In a robot vacuum the dust box drops on to a sloping seat over the roller, and air at up to 5,000 Pa of suction passes between them. This seal closes that joint. The owner lifts the box out after most runs.

- Opening on the slope: 52 mm across, and from −6.65 to +10.04 mm down the slope. The datum is the point of the seat nearest the roller's axis.
- Corners of the opening: about 4 mm radius.
- Flat seat round it: at least 5.5 mm on every side.
- Gap between seat and seated box: 2 mm.
- Opening in the box's underside: the same size, but 1.3 mm further up the slope, because both openings are cut upright.
- Two latches hold the box down. They let go at an upward pull of about 17 N.
- It must stay on the seat when the box leaves, and survive dust and damp.
- 300,000 a year.

A flat frame is enough, because both faces are flat and parallel. Soft closed-cell foam doesn't let air or damp through, and an adhesive back holds it to the seat when the box is lifted. A steel-rule die cuts it from sheet in one stroke.

The foam is 3 mm thick, so the 2 mm gap squeezes it by a third. That takes up warp in two moulded faces. The foam must be a very soft grade, which presses with no more than 15 kPa at this squeeze: over the 690 mm² that the box covers that is 10 N, of which 9 N lift the box, and the latches hold 17 N. Common soft sponge rubber can reach 35 kPa, which would lift with 20 N and open them.

The hole matches the opening in the seat, 52 x 16.7 mm, so the foam adds no ledge there. The box's opening lies 2 x tan 33° = 1.3 mm further up the slope, so the box's rear edge overhangs the hole by 1.3 mm. Hair can catch on it, and the owner can wipe it off once the box is out. At the front the box presses on 3.7 mm of the frame's width, which still seals. The frame is 5 mm wide at the sides and front and 4.5 at the rear, which keeps it inside the flat seat. Corners of 4 mm radius inside and out avoid points where a tear or a peeling edge would start.

The model, in build123d:

```python
"""Inlet gasket. Foam 3 thick; the box presses it to 2. It is drawn on the slope's plane."""

import math
from build123d import *

DRAFT = 1
ROLLER_Y = -14
ROLLER_Z = 19
INLET_SLOPE, INLET_SEAT, INLET_W, INLET_Y0, INLET_Y1 = 33, 23.1, 52, -7, 7


def polar(r, angle, about=(0, 0)):
    return about[0] + r * math.cos(math.radians(angle)), about[1] + r * math.sin(math.radians(angle))


def rect(x0, x1, y0, y1, r=0):
    with BuildSketch() as sketch:
        with Locations(((x0 + x1) / 2, (y0 + y1) / 2)):
            RectangleRounded(abs(x1 - x0), abs(y1 - y0), r) if r else Rectangle(abs(x1 - x0), abs(y1 - y0))
    return sketch.sketch


def prism(shapes, z0, z1, mode=Mode.ADD, draft=DRAFT, on=Plane.XY):
    """Extrudes outlines from z0 to z1, up or down; they narrow toward z1 by the draft."""
    faces = [face for shape in (shapes if isinstance(shapes, list) else [shapes]) for face in shape.faces()]
    way = (0, 0, abs(z1 - z0))
    solids = [Solid.extrude_taper(face, way, draft) if draft else Solid.extrude(face, way) for face in faces]
    solids = [on.offset(z0) * (solid if z1 > z0 else solid.mirror(Plane.XY)) for solid in solids]
    return place(solids, mode)


def place(solids, mode):
    if mode != Mode.PRIVATE:
        add(solids, mode=mode)
    return solids


INLET = Plane((0, ROLLER_Y, ROLLER_Z), (1, 0, 0), (0, *polar(1, 90 - INLET_SLOPE)))  # parallel to the seat that the box rests on


def on_slope(y, offset):
    """How far down the slope y lies, on the plane at an offset from the roller's axis."""
    return (y - ROLLER_Y - offset * INLET.z_dir.Y) / INLET.z_dir.Z


front, rear = on_slope(INLET_Y0, INLET_SEAT), on_slope(INLET_Y1, INLET_SEAT)
with BuildPart() as gasket:
    prism(rect(-INLET_W / 2 - 5, INLET_W / 2 + 5, front - 5, rear + 4.5, 4), 0, 3, draft=0)
    prism(rect(-INLET_W / 2, INLET_W / 2, front, rear, 4), 0, 3, Mode.SUBTRACT, 0)

result = gasket.part
```
